A plastic cover closes the side of a robot's cast shoulder. Its lower end stops above a horizontal ledge in the casting, and this part seals that gap to IP54.

Measured from the vertical axis of the shoulder's round leg:
- The outside of both pieces has a radius of 50 mm here.
- The casting's ledge is 9 mm wide and the cover's wall 3.5 mm, both inward from that radius.
- The gap is 2 mm high.
- The cover closes the part of the circle that lies more than 25 mm from the axis on its own side. At both ends the casting's upright edge stands at 24 mm, and another seal runs on upward in the 1 mm between.
- Where the ledge meets these upright edges, the casting's corners are rounded with 3 mm.
- The cover arrives horizontally, parallel to the ledge, and comes off for service.
- Nothing may show or bulge outside.
- 1,000 a year.

With no screw pressing the cover down on this ledge, the seal must fill the gap by its own spring. Soft closed-cell foam does that with little force; solid rubber would lift the cover.

The strip is 3 mm thick in a 2 mm gap, so it is squeezed by a third and still touches if the gap varies by some tenths.

In plan it is an arc, die cut from self-adhesive sheet. It starts 1.4 mm inside the outer surface: 1 mm for a lip on the cover, and 0.4 mm of room for its bulge. It is 3.1 mm wide, and so ends 4.5 mm inside that surface, on the 9 mm ledge. Both ends are cut straight, 25 mm from the axis, where the upright seals take over. Those lie 0.4 to 3.5 mm inside the surface, measured along the cuts. The cuts cross the strip at a slant, so it lies deeper along them, and the two meet over 1.6 mm. The last 2 mm lie on the casting's rounded corners, which narrow the gap to 1.2 mm at the ends and squeeze the foam there by about 60%.

The lip is there to hide the strip: an edge that lies only 0.4 mm deep in an open gap of 2 mm shows from outside. The cover's designer is asked for a lip 1 mm thick that hangs 1.5 mm into the gap and keeps 0.5 mm clear of the ledge and its rounded corners, and for a lower edge 4.5 mm thick, thickened inward, to press the strip's full width. What stays open is a shadow line of 0.5 mm, with the foam 1.4 mm deep in it. The strip depends on both: without the lip it still shows, and a plain 3.5 mm wall presses only 2.1 mm of its width.

The cover slides across the foam as it goes on. The strip is bonded to the casting so that it isn't dragged along, and it should be looked at whenever the cover is off.

The model, in CadQuery:

```python
"""Shoulder sill gasket. It lies on the ledge at z = 0; x points to the cover's side, and the leg's axis is at x = -24."""

import math
import cadquery as cq

DRAFT = math.tan(math.radians(1.5))
SEAM = 1
SILL_FOAM, SILL_GAP, GASKET_IN, GASKET_W = 3, 2, 0.4, 3.1  # foam as cut for the gap at a cover's sill
SILL_LIP = 1  # thickness of the cover's lip, which hides the strip
J2_FACE = -51
SHOULDER_R, SHOULDER_END, SHOULDER_EDGE, SHOULDER_SPLIT, SHOULDER_SILL = 64, 60, 38, 24, -68
LEG_R = 50
Z = cq.Vector(0, 0, 1)


def polar(r, angle):
    return r * math.cos(math.radians(angle)), r * math.sin(math.radians(angle))


SECTION_POINTS = 48
ROUND = [polar(1, 360 * (k + 0.5) / SECTION_POINTS) for k in range(SECTION_POINTS)]


def drum(past_end, past_side, edge):
    """A barrel whose end and side meet in a radius."""
    a, b = past_end + edge, past_side + edge
    return math.hypot(max(a, 0), max(b, 0)) + min(max(a, b), 0) - edge


def blended(first, second, blend, seam):
    """Two forms with a fillet between them, which runs out toward the joint's seam at that x."""
    def normal(part, x, y, z, here):
        n = part(x + 0.01, y, z) - here, part(x, y + 0.01, z) - here, part(x, y, z + 0.01) - here
        length = math.hypot(*n) or 1
        return [c / length for c in n]

    def form(x, y, z):
        a, b = first(x, y, z), second(x, y, z)
        if abs(a - b) > 2.2 * blend:
            return min(a, b)
        alike = sum(m * n for m, n in zip(normal(first, x, y, z, a), normal(second, x, y, z, b)))
        width = blend * (1.15 - alike) * (1 - 0.65 * math.exp(-((x - seam) / 16) ** 2))
        return min(a, b) - max(width - abs(a - b), 0) ** 2 / (4 * width)
    return form


def reach(form, eye, way):
    """Where a line from inside meets the surface of the form."""
    (x, y, z), (u, v, w), t = eye.toTuple(), way.normalized().toTuple(), 30
    for _ in range(200):
        off = form(x + u * t, y + v * t, z + w * t)
        t -= off
        if abs(off) < 1e-7:
            break
    return cq.Vector(x + u * t, y + v * t, z + w * t)


def lofted(sections):
    """One fair surface through closed sections, shut at both ends."""
    def faired(before, these, after):
        return [tuple((p + 2 * q + r) / 4 for p, q, r in zip(*three)) for three in zip(before, these, after)]

    rings = []
    for section in sections:
        middle = sum(section, cq.Vector()) * (1 / SECTION_POINTS)
        grow = 1 / math.cos(math.pi / SECTION_POINTS) ** 4
        ring = [(middle + (p - middle) * grow).toTuple() for p in section]
        for _ in range(2):
            ring = faired(ring[-1:] + ring, ring, ring[1:] + ring[:1])
        rings.append(ring + ring[:1])
    for _ in range(3):
        rings = [rings[0], *map(faired, rings, rings[1:], rings[2:]), rings[-1]]
    points = [[cq.Vector(*p) for p in ring] for ring in rings]
    side = cq.Face.makeSplineApprox(points, tol=0.08, minDeg=3, maxDeg=3)
    ends = [
        cq.Face.makeFromWires(cq.Wire.assembleEdges([edge]))
        for edge in side.Edges()
        if (edge.startPoint() - edge.endPoint()).Length < 0.001
    ]
    return cq.Solid.makeSolid(cq.Shell.makeShell([side, *ends]))


def stations(first, last, count, close):
    """Stations along a link, closer together near its corner at 0."""
    low, high = math.asinh(first / close), math.asinh(last / close)
    return [close * math.sinh(low + (high - low) * k / (count - 1)) for k in range(count)]


def bent_skin(form, plane, along, ease):
    """Sections square to a line that comes in along the plane's y and leaves along x."""
    def spine(s):
        before, after = (ease * math.log1p(math.exp(t / ease)) for t in (-s, s))
        return plane.toWorldCoords((after, before, 0))

    sections = []
    for s in along:
        eye, halves = spine(s), []
        for way in (plane.zDir, plane.zDir.cross(spine(s + 0.01) - eye), plane.zDir):
            a, b = reach(form, eye, way), reach(form, eye, way * -1)
            eye = (a + b) * 0.5
            halves.append((a - b) * 0.5)
        sections.append([reach(form, eye, halves[1] * u + halves[2] * v) for u, v in ROUND])
    return lofted(sections)


def shoulder_barrel(x, y, z):
    return drum(x - SHOULDER_END, math.hypot(y, z) - SHOULDER_R + max(x, 0) * DRAFT, SHOULDER_EDGE)


def shoulder_leg(x, y, z):
    return math.hypot(x, y, max(z + 20, 0)) - LEG_R


SHOULDER_FORM = blended(shoulder_barrel, shoulder_leg, 18, J2_FACE)


def outline_on(skin, z):
    """A skin's outline at that height."""
    level = cq.Face.makePlane(400, 400, cq.Vector(0, 0, z), Z)
    return skin.intersect(level).Faces()[0].outerWire()


def inside_of(outline, by):
    """Points of the outline's cover side, moved in toward the leg's axis and laid out from the split."""
    points = []
    for k in range(160):
        p, across = outline.positionAt(k / 160), Z.cross(outline.tangentAt(k / 160))
        p = p - across * math.copysign(by, across.x * p.x + across.y * p.y)
        if p.x > SHOULDER_SPLIT + SEAM - 10:  # runs past the strip's ends, which are trimmed later
            points.append((p.x, p.y))
    points.sort(key=lambda q: math.atan2(q[1], q[0]))
    return [(x - SHOULDER_SPLIT, y) for x, y in points]


def gasket(outline, foam, inset, width=GASKET_W):
    """A foam band along an outline, from the seam to the cover's side."""
    outer, inner = inside_of(outline, inset), inside_of(outline, inset + width)[::-1]
    bounds = cq.Workplane("XY", origin=(SEAM, 0, -1)).box(98, 200, foam + 2, centered=(False, True, False))
    return (
        cq.Workplane("XY")
        .moveTo(*outer[0])
        .spline(outer[1:], includeCurrent=True)
        .lineTo(*inner[0])
        .spline(inner[1:], includeCurrent=True)
        .close()
        .extrude(foam)
        .intersect(bounds)
    )


skin = bent_skin(SHOULDER_FORM, cq.Plane((0, 0, 0), (0, 0, -1), (0, 1, 0)), stations(-75, 166, 72, 90), 50)

# the outline half way across the gap at the sill
result = gasket(outline_on(skin, SHOULDER_SILL - SILL_GAP / 2), SILL_FOAM, SILL_LIP + GASKET_IN)
```
